Design a flameproof motor's housing, with separate rooms for stator and terminals, tested at 10.5 bar. x runs back from its drive-end face, heights from the shaft axis, sides as seen from there.

Steel stator: 120.08 diameter, x 59–139, 13 N m.
Shields at x 0 and 185: spigots 120.96×19; four M5 on 135, on centre lines, rear ones 6° clockwise.
Feet: 80 down, 10 mm holes at x 24 and 124, ±62.5.
Lid: seat 82 up, centre x 66.5, mouth 105×70, R24; M5 on 105×70.
Board: M4 at x 73, ±10, 87 up.
M20×1.5: lead bush between rooms, x 40; cable gland, right, x 101, 68 up.
Left: hoist lug, M6, x 106, 56 up, 400 N; rating plate, M2.5 on 85×40, x 92.5, 0 up.
M5 earths inside and outside.

Joints: ≥12.5 long, ≤0.15 gap. Losses: 250 W; rear fan blows forward. Surfaces ≤135 °C. 3,000 yearly.

The housing must hold 10.5 bar, grip a hot steel stator and shed 250 W. I sand cast it in grey iron, with cores for the bore and side fins. Over 100 K an aluminium bore would grow 120 × 11e-6 × 100 = 0.13 mm more than the stator and lose the 0.08 press fit.

The stator seat is 120, with a 6 wall and a 117 shoulder in front. The registers are 121, so the stator passes the rear one with 0.46 to spare all round. Pressure there adds only 1.05 × 60.5/5.5 = 12 MPa.

The terminal box is cast on, which saves a flame joint. Its rim stands 17 above the lid's seat and is 0.09 smaller than the mouth. The R24 corners leave room for the lid screws outside that joint. All screw holes into the enclosure are blind.

The fins run along the air stream in four combs, 3.4 thick at the tips so that iron fills them.

CAD program (CadQuery, mm):

```python
"""Frame.

x runs forward here, with the drive-end face at x = -11, so a place x in the brief is at -11 - x.
y runs to the right as seen from the drive end, z up from the shaft axis.
"""

from math import cos, radians, sin, tan
import cadquery as cq

AXIS_H = 80
DRAFT = 1.5
QUARTERS = (0, 90, 180, 270)
PITCH = {2.5: 0.45, 4: 0.7, 5: 0.8, 6: 1, 20: 1.5}
DRILL_PAST, POINT = 2.5, 0.3
EDGE_BREAK = 0.3  # chamfer on those cut edges of the castings that a hand meets
BARREL_R = 66
FRONT_X = -11
REAR_X = -196
REGISTER_D = 121
REGISTER_L = 19
THROAT_D = 117
RING_LEAD = (0.9, 2.5)  # 20 degree lead-in for the O-rings
FIN_PITCH, FIN_TIPS, FIN_H, FIN_DRAFT, FIN_X = 11.5, (74, 73.5, 71.5, 68.5, 61), 20, 1.5, (-184, -22)
FIN_T = 3.4  # thick enough for iron to run in sand
CORNER_FIN, SHORT_FIN_X, SHORT_FINS = 4 * FIN_PITCH, -146, [(90, -4), (180, 4), (180, -4), (270, 4)]  # these end at the feet
LONG_FINS = [(turn, k) for turn in QUARTERS for k in range(-4, 5) if (turn, k) not in SHORT_FINS]
EAR_R = 73.5
SCREW_R = 67.5
SCREW_DEPTH, DRIVE_SCREW_DEPTH = 13.5, 12  # a full thread stays free under a screw that lacks its washer
BOSS, REAR_BOSS, BOSS_FLARE = (15, 18), (22, 21), 4
REAR_SCREW_TURN = 6  # beside the screws of the fan cover
FOOT_X, FOOT_Y, FOOT_T, FOOT_DRAFT, FOOT_EDGE, FOOT_CORNER = (-154, -22), (44, 72.5), 13, 3, 2, 4
FOOT_HOLLOW = (58, 17, 6)
LEG_Y, LEG_TOP_Z, LEG_SLOPE, FOOT_BLEND, RELIEF_H, END_RELIEF = 48, -44, 6, 3.5, 3, (20, 2, 4)
FOOT_HOLE_D, FOOT_HOLE_X, SPANNER_ROOM = 10, (-135, -35), 16  # IEC 80 feet
FOOT_HOLES = [(x, y) for x in FOOT_HOLE_X for y in (-62.5, 62.5)]
HUMP_X = (FOOT_HOLE_X[0] + SPANNER_ROOM, FOOT_HOLE_X[1] - SPANNER_ROOM)  # midway between the bolts
LUG_X, LUG_Y, LUG_Z, LUG_W, LUG_BOSS_Z, LUG_DEPTH = -117, -63.5, 56, 16, (3 * FIN_PITCH, 64), 15
LUG_SEAT_Z, SEAT_STEP = 38, 1.2  # the step that milling leaves below the lug's seat
PLATE_X = -103.5
PLATE_Y = -74.5
PLATE_HOLES = (85, 40)
PLATE_DEPTH = 6
BOX_X, SEAT_Z, LID_SCREWS = -77.5, 82, (105, 70)
BOX = (116, 81, 5.5)  # wide enough for a cast wall round the lid screws
MOUTH, RIM_H, RIM_T, RIM_PLAY, RIM_LEAD = (105, 70, 24), 17, 4.5, 0.045, 1  # flame path of the lid
BUSH_X, BUSH_Z, BOARD_X, BOARD_Z, BOARD_DEPTH = -51, 77, -84, 87, 9
EARTH_AT, EARTH_PAD, EARTH_DEPTH, EARTH_SLOT = (-113, -12), (12, 12, 5), 10.5, (12, 2.5)  # the slot keeps the outer earth lead from turning
PADS = [(BUSH_X, 0, (30, 30, 14), BUSH_Z), (BOARD_X, 0, (11, 32, 5), BOARD_Z), (*EARTH_AT, EARTH_PAD, SEAT_Z)]
ENTRY_X, ENTRY_Y, ENTRY_Z, GLAND_X, OUTER_EARTH_X = (-128, -80), 50, 68, -112, -88
ENTRY_M, ENTRY_DEPTH, ENTRY_DRILLED, ENTRY_SEAT_Z = 20, 22, 25, 53  # M20 x 1.5 for gland and lead bush
SKIRT_R = 55
CORE_X = -150
CORE_L = 80
STATOR_D = 120
STUD_PITCH = 20
BOARD_SCREWS = [(BOARD_X, side * STUD_PITCH / 2) for side in (-1, 1)]
AHEAD = (1, 0, 0)
BEHIND = (-1, 0, 0)
NEAR = (0, -1, 0)
FAR = (0, 1, 0)
ABOVE = (0, 0, 1)
BELOW = (0, 0, -1)
OUTER_EARTH = (OUTER_EARTH_X, ENTRY_Y - EARTH_SLOT[1], ENTRY_Z)


def polar(r, angle):
    return r * cos(radians(angle)), r * sin(radians(angle))


def grid(size, x=0):
    return [(x + i * size[0] / 2, j * size[1] / 2) for i, j in ((1, 1), (-1, 1), (-1, -1), (1, -1))]


def grown(size, by):
    """Length, width and corner radius of a rounded rectangle, larger all round."""
    return size[0] + 2 * by, size[1] + 2 * by, size[2] + by


def rounded(length, width, radius):
    return cq.Sketch().rect(length, width).vertices().fillet(radius)


def turned(points, plane="XZ"):
    """A solid of revolution about the plane's y axis, z by default, through (r, z) points."""
    return cq.Workplane(plane).polyline(points).close().revolve(360, (0, 0, 0), (0, 1, 0))


def tapped(d, depth):
    """The room of a blind tapped hole, down from z = 0."""
    core, floor = d - PITCH[d], depth + DRILL_PAST
    return turned([(0, 0), (d / 2, 0), (d / 2, -depth), (core / 2, -depth), (core / 2, -floor), (0, -floor - POINT * core)])


def placed(tool, at, out):
    """The tool's solid with its origin at this point and its z axis pointing out."""
    return tool.val().moved(cq.Location(cq.Plane(at, normal=out)))


def square_edges(part, way, level):
    """The outside edges where steep walls meet the cut faces that look this way, at this distance along it."""
    way = cq.Vector(*way)
    walls = [e for f in part.faces().vals() if abs(f.normalAt().dot(way)) < 0.2 and f.Center().dot(way) < level for e in f.Edges()]
    cut_faces = part.faces(cq.selectors.ParallelDirSelector(way)).filter(lambda f: abs(f.Center().dot(way) - level) < 0.1)
    return [e for f in cut_faces.vals() for e in f.outerWire().Edges() if any(e.isSame(wall) for wall in walls)]


def finned_section(fins, sunk):
    """Fins, each given by the turn of its comb and its number from the comb's middle, on a disc just inside the barrel."""
    root = FIN_T / 2 + FIN_H * tan(radians(FIN_DRAFT))
    places = [cq.Location((0, 0, 0), (0, 0, 1), turn) * cq.Location((k * FIN_PITCH, FIN_TIPS[abs(k)] - FIN_H / 2, 0))
              for turn, k in fins]
    return (
        cq.Sketch()
        .circle(BARREL_R - sunk)
        .push(places)
        .trapezoid(2 * root, FIN_H, 90 - FIN_DRAFT)
        .clean()
        .reset()
        .vertices()
        .filter(lambda v: v.Center().Length > BARREL_R + 5)
        .fillet(1.5)
        .reset()
        .vertices()
        .filter(lambda v: v.Center().Length < BARREL_R + 3 and abs(v.Center().y) > 1)  # not the seam of the disc
        .fillet(1.5)
        .reset()
    )


def screw_boss(width, length):
    """A boss on the barrel for one shield screw; z runs inward from the frame's end."""
    foot = width / 2 + BOSS_FLARE
    ring = (
        turned([(SKIRT_R, 0), (EAR_R, 0), (EAR_R, length - 2), (SKIRT_R, length)])
        .edges(cq.selectors.NearestToPointSelector((0, 0, length - 2)))
        .fillet(1)
    )
    return (
        cq.Workplane("XY")
        .polyline([(STATOR_D / 2, -foot), (EAR_R, -width / 2), (EAR_R, width / 2), (STATOR_D / 2, foot)])
        .close()
        .extrude(length)
        .intersect(ring)
    )


def foot_side(span, depth, blend=0):
    """A prism across the foot whose ends lean in above the sole, and may blend into it."""
    top, (rear, front) = FOOT_T - AXIS_H, span
    prism = (
        cq.Workplane("XZ")
        .polyline([(rear, top), (front, top), (front - LEG_SLOPE, LEG_TOP_Z), (rear + LEG_SLOPE, LEG_TOP_Z)])
        .close()
        .extrude(-depth)
        .union(
            cq.Workplane("XZ", origin=((rear + front) / 2, 0, top - FOOT_EDGE / 2))
            .rect(front - rear + 2 * blend, FOOT_EDGE)
            .extrude(-depth)
        )
    )
    if blend:
        corners = cq.selectors.BoxSelector((rear - 1, 0, top - 1), (front + 1, depth, top + 1))
        prism = prism.edges("|Y").edges(corners).fillet(blend)
    return prism


def foot_hollow():
    return (
        cq.Workplane("XY", origin=(sum(HUMP_X) / 2, sum(FOOT_Y) / 2 - 1, -AXIS_H))
        .placeSketch(rounded(*FOOT_HOLLOW))
        .extrude(FOOT_T + RELIEF_H, taper=10)
    )


def foot():
    """The far foot: a sole, a leg along its inner edge, and a hollow hump between the bolts."""
    sole, top, edge = -AXIS_H, FOOT_T - AXIS_H, FOOT_Y[1] - FOOT_EDGE
    middle, length = sum(FOOT_X) / 2, FOOT_X[1] - FOOT_X[0]
    hump = (
        cq.Workplane("YZ")
        .moveTo(LEG_Y - 1, LEG_TOP_Z)
        .radiusArc((edge, top), 60)
        .lineTo(LEG_Y - 1, top)
        .close()
        .extrude(REAR_X)
        .intersect(foot_side(HUMP_X, AXIS_H, FOOT_BLEND))
    )
    leg = foot_side((FOOT_X[0] + 2, FOOT_X[1] - 2), LEG_Y).faces(">Y").edges("|Z").fillet(FOOT_EDGE)
    leg_blend = (
        cq.Workplane("YZ", origin=(middle, 0, 0))
        .moveTo(LEG_Y, top)
        .lineTo(LEG_Y + FOOT_BLEND, top)
        .radiusArc((LEG_Y, top + FOOT_BLEND), FOOT_BLEND)
        .close()
        .extrude(length / 2 - 5, both=True)
    )
    part = block(middle, 0, (length, 2 * FOOT_Y[1], FOOT_CORNER), -top, -sole).mirror("XY")
    part = part.faces(">Z").edges().fillet(FOOT_EDGE)
    part = part.union(leg.union(leg_blend)).union(hump)

    # the inner side leans in above the sole
    lean = AXIS_H * tan(radians(FOOT_DRAFT))
    part = part.cut(
        cq.Workplane("YZ")
        .polyline([(FOOT_Y[0], sole), (FOOT_Y[0] - lean, 0), (-AXIS_H, 0), (-AXIS_H, sole)])
        .close()
        .extrude(REAR_X)
    )
    part = part.cut(
        cq.Workplane("XZ", origin=(sum(HUMP_X) / 2, 0, sole + RELIEF_H / 2))
        .placeSketch(cq.Sketch().trapezoid(HUMP_X[1] - HUMP_X[0] + 2, RELIEF_H, 45))
        .extrude(-AXIS_H)
    )
    for x in FOOT_X:
        part = part.cut(
            cq.Workplane("YZ", origin=(x, sum(FOOT_Y) / 2 - 1, sole + END_RELIEF[1] / 2))
            .placeSketch(cq.Sketch().trapezoid(*END_RELIEF[:2], 45))
            .extrude(END_RELIEF[2], both=True)
        )
    return part.cut(foot_hollow())


def box_well():
    """The room in the terminal box, down to the barrel, round the pads for bush, board and earth screw"""
    well = (
        cq.Workplane(cq.Plane((BOX_X, 0, SEAT_Z + RIM_H), (1, 0, 0), BELOW))
        .placeSketch(rounded(*grown(MOUTH, -RIM_T)))
        .extrude(SEAT_Z + RIM_H - CORNER_FIN, taper=DRAFT)
        .cut(cq.Workplane("YZ").circle(BARREL_R).extrude(REAR_X))
    )
    well = well.edges().filter(lambda e: e.BoundingBox().zmax < BUSH_Z).fillet(2)
    for x, y, size, z in PADS:
        well = well.cut(block(x, y, size, CORNER_FIN, z))
    return well


def block(x, y, size, z0, z1):
    """A drafted block with round corners; size is its top."""
    spread = 2 * (z1 - z0) * tan(radians(DRAFT))
    return (
        cq.Workplane("XY", origin=(x, y, z0))
        .rect(size[0] + spread, size[1] + spread)
        .extrude(z1 - z0, taper=DRAFT)
        .edges("not(<Z or >Z)")
        .fillet(size[2])
    )


def frame_body():
    """The frame's outside, without bore, well and holes."""
    rear_end = cq.Workplane("YZ", origin=(REAR_X, 0, 0))
    long_fins = rear_end.placeSketch(finned_section(LONG_FINS, 0.2)).extrude(FRONT_X - REAR_X)
    short_fins = rear_end.placeSketch(finned_section(SHORT_FINS, 0.4)).extrude(SHORT_FIN_X - REAR_X)
    rear, front = FIN_X
    body = long_fins.union(short_fins).intersect(
        turned([(0, rear), (60, rear), (80, rear + 4), (80, front - 4), (60, front), (0, front)], "YX"))
    body = body.union(cq.Workplane("YZ", origin=(REAR_X, 0, 0)).circle(BARREL_R).extrude(FRONT_X - REAR_X))

    front_boss = screw_boss(*BOSS).rotate((0, 0, 0), (0, 1, 0), -90).translate((FRONT_X, 0, 0))
    rear_boss = screw_boss(*REAR_BOSS).rotate((0, 0, 0), (0, 1, 0), 90).translate((REAR_X, 0, 0))
    for turn in QUARTERS:
        body = body.union(front_boss.rotate((0, 0, 0), (1, 0, 0), turn))
        body = body.union(rear_boss.rotate((0, 0, 0), (1, 0, 0), turn))

    far_foot = foot()
    body = body.union(far_foot).union(far_foot.mirror("XZ"))
    body = body.union(block(BOX_X, 0, BOX, CORNER_FIN, SEAT_Z))
    body = body.union(block(BOX_X, 0, (LID_SCREWS[0] - 2, 2 * CORNER_FIN, 1), CORNER_FIN, LUG_Z))  # fills the slits beside the box
    body = body.union(
        block(sum(ENTRY_X) / 2, ENTRY_Y / 2, (ENTRY_X[1] - ENTRY_X[0], ENTRY_Y + 2 * SEAT_STEP, 1), CORNER_FIN, SEAT_Z))
    body = body.union(block(LUG_X, LUG_Y / 2, (LUG_W, 2 * SEAT_STEP - LUG_Y, 1), *LUG_BOSS_Z))
    return body.union(
        cq.Workplane("XZ", origin=(0, PLATE_Y, 0)).pushPoints(grid(PLATE_HOLES, PLATE_X)).circle(3.5).extrude(-15))


seat, register, throat, stop = STATOR_D / 2, REGISTER_D / 2, THROAT_D / 2, CORE_X + CORE_L
mouth, lead_l, step = register + RING_LEAD[0], RING_LEAD[1], FRONT_X - REGISTER_L - 1

rim = (
    cq.Workplane("XY", origin=(BOX_X, 0, SEAT_Z))
    .placeSketch(rounded(*grown(MOUTH, -RIM_PLAY)))
    .extrude(RIM_H)
    .faces(">Z")
    .edges()
    .chamfer(RIM_LEAD)
)
bore = turned([
    (0, REAR_X), (mouth, REAR_X), (register, REAR_X + lead_l), (register, CORE_X - 2), (seat, CORE_X), (seat, stop), (throat, stop),
    (throat, step), (register, step), (register, FRONT_X - lead_l), (mouth, FRONT_X), (0, FRONT_X)], "YX")
frame = frame_body().union(rim).cut(box_well()).cut(bore)

# milled seats of lug and gland
frame = frame.cut(
    cq.Workplane("XY")
    .pushPoints([(LUG_X, LUG_Y - 2, LUG_SEAT_Z), (sum(ENTRY_X) / 2, ENTRY_Y + 2, ENTRY_SEAT_Z)])
    .box(BOX[0], 4, SEAT_Z, centered=(True, True, False))
)
frame = frame.cut(
    cq.Workplane("XZ", origin=OUTER_EARTH)
    .center(EARTH_SLOT[0], 0)
    .slot2D(3 * EARTH_SLOT[0], EARTH_SLOT[0])
    .extrude(-EARTH_SLOT[1])
)

holes = [((x, *polar(SCREW_R, turn - off)), way, 5, depth)
         for x, off, way, depth in ((FRONT_X, 0, AHEAD, DRIVE_SCREW_DEPTH), (REAR_X, REAR_SCREW_TURN, BEHIND, SCREW_DEPTH)) for turn in QUARTERS]
holes += [(OUTER_EARTH, FAR, 5, EARTH_DEPTH), ((*EARTH_AT, SEAT_Z), ABOVE, 5, EARTH_DEPTH)]
holes += [((x, y, SEAT_Z), ABOVE, 5, SCREW_DEPTH) for x, y in grid(LID_SCREWS, BOX_X)]
holes += [((x, y, BOARD_Z), ABOVE, 4, BOARD_DEPTH) for x, y in BOARD_SCREWS]
holes += [((x, PLATE_Y, z), NEAR, 2.5, PLATE_DEPTH) for x, z in grid(PLATE_HOLES, PLATE_X)]
holes += [((LUG_X, LUG_Y, LUG_Z), NEAR, 6, LUG_DEPTH)]
frame = frame.cut(cq.Workplane("XY").newObject([placed(tapped(d, depth), at, out) for at, out, d, depth in holes]))

entry_r, entry_core_r = ENTRY_M / 2, (ENTRY_M - PITCH[ENTRY_M]) / 2
entry = turned([(0, 0), (entry_r, 0), (entry_r, -ENTRY_DEPTH), (entry_core_r, -ENTRY_DEPTH), (entry_core_r, -ENTRY_DRILLED), (0, -ENTRY_DRILLED)])
for at, out in (((BUSH_X, 0, BUSH_Z), ABOVE), ((GLAND_X, ENTRY_Y, ENTRY_Z), FAR)):
    frame = frame.cut(cq.Workplane(obj=placed(entry, at, out)))
frame = frame.cut(cq.Workplane("XY", origin=(0, 0, -AXIS_H)).pushPoints(FOOT_HOLES).circle(FOOT_HOLE_D / 2).extrude(FOOT_T))

cuts = [(BELOW, AXIS_H), (AHEAD, FRONT_X), (ABOVE, SEAT_Z), (NEAR, -LUG_Y), (FAR, ENTRY_Y)]  # soles, drive end, seats of lid, lug and gland
broken = [e for cut in cuts for e in square_edges(frame, *cut)] + frame.faces("<Z").edges("%CIRCLE").vals()
result = frame.newObject(broken).chamfer(EDGE_BREAK)
```
